Between the end wall of a rail vehicle and the bar that carries its safety bumper there is an open gap. Please design a cover for it, so that nobody's foot gets in.

Take the wall's outer face and its top edge as datum. The wall is 20 mm steel plate. The bar's inner face is 65 mm out; the bar is 890 mm long, centred, 40 mm thick, and its top lies 15 mm below the datum. A scanner bracket hangs 15 mm above the datum. To each side, plates 20 mm thick stand on the wall from 452 mm off centre outward.

The bar must stay removable without touching the cover. Reckon with 1,000 N from a foot on any 100 mm of the outer edge. Indoors. Forty a year.

A flat plate that cantilevers from the wall does this without touching the bar. I cut it by laser from 6 mm S235 and weld its straight edge to the wall, flush with the top.

It is 69 mm deep, so it laps the bar by 4 mm and closes the view into the gap, all but at its two rounded corners. Its underside is 9 mm above the bar, which can be drawn off freely. At 890 mm long it matches the bar and stays 7 mm clear of the plates at each side.

With 1,000 N at the edge, the moment is 69 N m. On a 100 mm width, 6 mm plate has a section modulus of 600 mm³, so the stress is 115 MPa. At 4 mm thickness it would be 259 MPa, above the yield of S235. The two outer corners are rounded to 35 mm, because people walk past them. This leaves the gap open over the last 19 mm at each end of the bar, by up to 31 mm across, which is too small for a foot.

The part in CadQuery (millimetres):

```python
"""Bumper hood."""

import cadquery as cq

CARRIER_L = 890
CARRIER_GAP = 65
BUMPER_HOOD_T = 6


def make_bumper_hood():
    return (
        cq.Workplane("XY", origin=(0, 0, -BUMPER_HOOD_T))
        .box(CARRIER_L, CARRIER_GAP + 4, BUMPER_HOOD_T, centered=(True, False, False))
        .edges("|Z")
        .edges(">Y")
        .fillet(35)
    )


result = make_bumper_hood()
```
